A small helicopter rides on top of a self-driving carrier and takes off from it. This part is the platform that it stands on.

- Rests on four posts, 40 mm square, with M8 threads in their tops at x = ±490 and y = ±380 mm from the platform's centre. Nothing else supports it.
- The helicopter weighs up to 250 N. It stands on two plate edges at y = ±160, from x = -420 to 381, and its nose reaches x = -536.
- A 3 mm rubber mat is glued over the whole top, so nothing may stand proud.
- A GPS patch aerial is glued underneath at x = 100, y = 320 and must receive through the platform.
- Open electronics shelves, 1,020 x 716 mm, lie below.
- The carrier passes doors 1,100 mm wide.
- Dry outdoor use; 2 a year.

The aerial rules out metal, so I use plywood, routed to outline and painted against damp. With only four supports the panel has to be stiff by itself. Taking all 250 N at the middle of the 980 mm span, the moment is 61 N m. A 12 mm panel 960 mm wide has a section modulus of 23,040 mm³, so it sees 2.7 MPa, a small part of what plywood bears.

I make it 1,140 x 960 mm. That reaches out under the nose, overhangs the posts by 60 and 80 mm to roof the shelves, and leaves 140 mm in a doorway. The four 9 mm holes are countersunk at 90 degrees for M8 screws, so the heads lie flush and the mat stays flat. The rest is a plain rectangle that one sheet and one set-up give.

The part in FreeCAD (millimetres):

```python
"""Deck."""

import FreeCAD as App
import Part
from FreeCAD import Vector

SIDES = (-1, 1)
CLEAR = {2.5: 2.9, 3: 3.4, 4: 4.5, 5: 5.5, 6: 6.6, 8: 9}  # clearance holes
POST_X = 490
POST_Y = 380
PLY = 12
DECK = (1140, 960)


def grid(x, y, z):
    return [Vector(i * x, j * y, z) for i in SIDES for j in SIDES]


def make_deck():
    deck = Part.makeBox(DECK[0], DECK[1], PLY, Vector(-DECK[0] / 2, -DECK[1] / 2, 0))
    sink = 8.96  # ISO 10642 M8
    for p in grid(POST_X, POST_Y, 0):
        deck = deck.cut(Part.makeCylinder(CLEAR[8] / 2, PLY, p))
        # 90 degree countersink: as deep as its radius
        deck = deck.cut(Part.makeCone(0, sink, sink, p + Vector(0, 0, PLY - sink)))
    return deck


result = make_deck()
Part.show(result)
```
